This plate closes one side of a pane lifter's welded body. Measure x forward and z up from one point on the floor, in mm.

- Body floor: its edge lies at z 150 to 158, from x 395 to 1,500, where the front wall ends.
- Rear wall: its rear face passes x 398 at z 550 and leans back 11°.
- Behind that wall a sill ends at x 395, z 203. A counterweight hangs above it from z 207.
- Arched cover: its shoulder is an arc of radius 1,647 about (630, −920). Its M6 screws enter on radius 1,630, at 97.5°, 86°, 70.5° and 59° from the x axis.
- Inside: a vacuum unit with M6 threads at (618, 480) and (698, 480), screwed from outside, and a hose clip whose M6 screw enters at (558, 602).

Stabiliser hinge plates outside, at z 156 and 230, push and pull with 21 kN. A rib at x 1,250 and the front wall stand behind their ends. Outdoor use; 300 a year.

The neighbours set the outline, so thickness and edges are what is left to choose. The plate is laser-cut S355, 6 mm thick, and is welded in as a skin. The 21 kN of the hinge plates runs into the rib and front wall behind their ends, so the skin needs no more. Six millimetres also gives an M6 screw a full diameter of thread, so the four cover screws and the clip screw go into tapped holes without nuts. The vacuum unit has its own threads, so its two holes are 6.6 mm clearance.

The top follows an arc of radius 1,646.5, which is 0.5 short of the cover's shoulder and leaves 16.5 from the screws' centres to the edge. At the rear the plate runs flush with the leaning wall, then steps back to x 395 below z 203, 4 under the counterweight. The outline is broken by 0.3 on both faces so that paint covers it.

The model, in CadQuery:

```python
"""Side plate, drawn flat: x forward and y up from the point on the floor, thickness along z."""

import math
import cadquery as cq


def sin(angle):
    return math.sin(math.radians(angle))


def cos(angle):
    return math.cos(math.radians(angle))


def tan(angle):
    return math.tan(math.radians(angle))


def polar(r, angle, centre=(0, 0)):
    return centre[0] + r * cos(angle), centre[1] + r * sin(angle)


def grid(xs, ys, centre=(0, 0)):
    return [(centre[0] + x, centre[1] + y) for x in xs for y in ys]


def both(size):
    return -size, size


BODY_REAR = 395
BODY_FRONT = 1500
SIDE_T = 6
FLOOR_Z = 150
SILL_TOP = 203
DECK_Z = 550
LEAN, WALL_AT_DECK = 11, 398  # rear wall and mast lean back together


def wall_x(z):
    return WALL_AT_DECK + (DECK_Z - z) * tan(LEAN)


PIVOT = (185, 1275)
ARCH, ARCH_R, ARCH_FROM, ARCH_SPAN = (630, -920), 1617, -8.75, 41  # centre, the skirt's lower edge, angles from upright
RIM_SKIRT = 30
RIM_SCREW_UP = 13
RIM_SCREW_ANGLES = [ARCH_SPAN / 2 + a for a in (-19.25, -7.75, 7.75, 19.25)]
COVER_TAPS = [polar(ARCH_R + RIM_SCREW_UP, 90 - ARCH_FROM - a, ARCH) for a in RIM_SCREW_ANGLES]
CLEAR = {3: 3.4, 4: 4.5, 5: 5.5, 6: 6.6, 8: 9, 10: 11, 12: 13.5}  # ISO 273 clearance holes
VACUUM_UNIT_AT, VACUUM_UNIT_TAPS, CLIP_AT = (658, 480), grid(both(40), [0]), (558, 602)
EDGE_BREAK = 0.3  # brushed or ground by hand on cut plates and tubes that are too large or flimsy for the tumbler, before welding and coating


def moved(spots, by):
    return [(x + by[0], y + by[1]) for x, y in spots]


arch = cq.Workplane("XY").center(*ARCH).circle(ARCH_R + RIM_SKIRT - 0.5).extrude(SIDE_T)

plate = (
    cq.Workplane("XY")
    .polyline([
        (BODY_REAR, FLOOR_Z),
        (BODY_FRONT, FLOOR_Z),
        (BODY_FRONT, PIVOT[1]),
        (wall_x(PIVOT[1]), PIVOT[1]),
        (wall_x(SILL_TOP), SILL_TOP),
        (BODY_REAR, SILL_TOP),
    ])
    .close()
    .extrude(SIDE_T)
    .edges("|Z and >X and <Y")
    .fillet(5)
    .intersect(arch)
    .faces("|Z")
    .edges()
    .chamfer(EDGE_BREAK)
)

result = (
    plate.faces(">Z")
    .workplane(origin=(0, 0, 0))
    .pushPoints(COVER_TAPS + [CLIP_AT])
    .hole(6)
    .pushPoints(moved(VACUUM_UNIT_TAPS, VACUUM_UNIT_AT))
    .hole(CLEAR[6])
)
```
